A two-tonne robot arm stands in the middle of a mobile platform. The part wanted spreads its foot over the platform's two main beams.

Origin: the arm's vertical axis, at the level of the beams' tops.

- Beams: 120 wide, centred at x = ±300, running along y.
- Arm: four ground pads, 230 square, centred at (±245, ±255), with undersides in one plane at z = 46.
- Eight M24 screws come down through the pads at (±285, ±225) and (±230, ±305). Their tips end at z = 5.
- Deck: an opening of 902 × 992 (x by y) surrounds the part, and its top lies at z = 50, to be flush. Bars that carry the side decks are welded along both x sides.
- One 14 mm cable in an 18 mm grommet passes at (400, -100).
- Load: 56 kN m of tipping if the power fails with the arm stretched.
- Hands and feet touch the top edges. 12 a year.

I use one 50 mm plate of S355, 900 × 990, flame cut. It fills the height from beams to deck, so its top is flush. It also holds 41 mm of each M24 screw in its own thread, and the screws end inside it, so no nut has to be reached inside a beam.

The screws lie over the beams or within 10 mm of them, so their pull hardly bends the plate. The arm can point any way, and pulls hardest when it tips over a corner: 56 kN m then load the outermost screw with 56 × √((0.230 / 0.537)² + (0.305 / 0.575)²) = 38 kN, modest for an M24.

Welding will warp the frame. The four pad seats are therefore milled 4 deep in one plane afterwards, and the threads are drilled then too. At x = ±285 the drill and tap run on through the beam's 8 mm top wall, so that the thread is full beyond the screws' tips. Each seat is 238 square, 4 mm larger than its pad on every side.

A 260 mm hole in the middle saves 21 kg. The cable has an 18 mm hole. The plate's outer top edges are broken 0.4 mm. Milling leaves the rims of the pad seats sharp, and they lie open beside the pads, where hands reach: they are broken 0.4 mm too, after milling.

The model, in CadQuery:

```python
"""Arm seat."""

import cadquery as cq

EDGE_BREAK = 0.4  # on cut edges that a hand meets
SEAT = (900, 990)
SEAT_T = 50
PAD = 230
PAD_AT = (245, 255)
PAD_SINK = 4
BASE_BOLTS = ((285, 225), (230, 305))

BASE_BOLT_POINTS = [(sx * x, sy * y) for x, y in BASE_BOLTS for sx in (-1, 1) for sy in (-1, 1)]
LEAD_HOLES = [(400, -100), (-130, 815)]
LEAD_HOLE = 18


def pad_seats():
    """Milled in one plane once the frame is welded."""
    return (
        cq.Workplane("XY", origin=(0, 0, SEAT_T - PAD_SINK))
        .rarray(2 * PAD_AT[0], 2 * PAD_AT[1], 2, 2)
        .rect(PAD + 8, PAD + 8)
        .extrude(PAD_SINK)
        .edges("|Z")
        .fillet(12)
    )


def arm_seat_blank():
    return cq.Workplane("XY").box(*SEAT, SEAT_T, centered=(True, True, False)).edges("|Z").fillet(5)


milled = arm_seat_blank().cut(pad_seats())

# Full circles are left square: the one here lies under the arm.
arm_seat = (
    milled.faces(">Z")
    .edges()
    .chamfer(EDGE_BREAK)  # the outer edges, and the rims of the pad seats
    .faces(">Z")
    .workplane(origin=(0, 0, SEAT_T))
    .hole(260)
    .pushPoints(BASE_BOLT_POINTS)
    .hole(24)
    .pushPoints(LEAD_HOLES[:1])
    .hole(LEAD_HOLE)
)

result = arm_seat
```
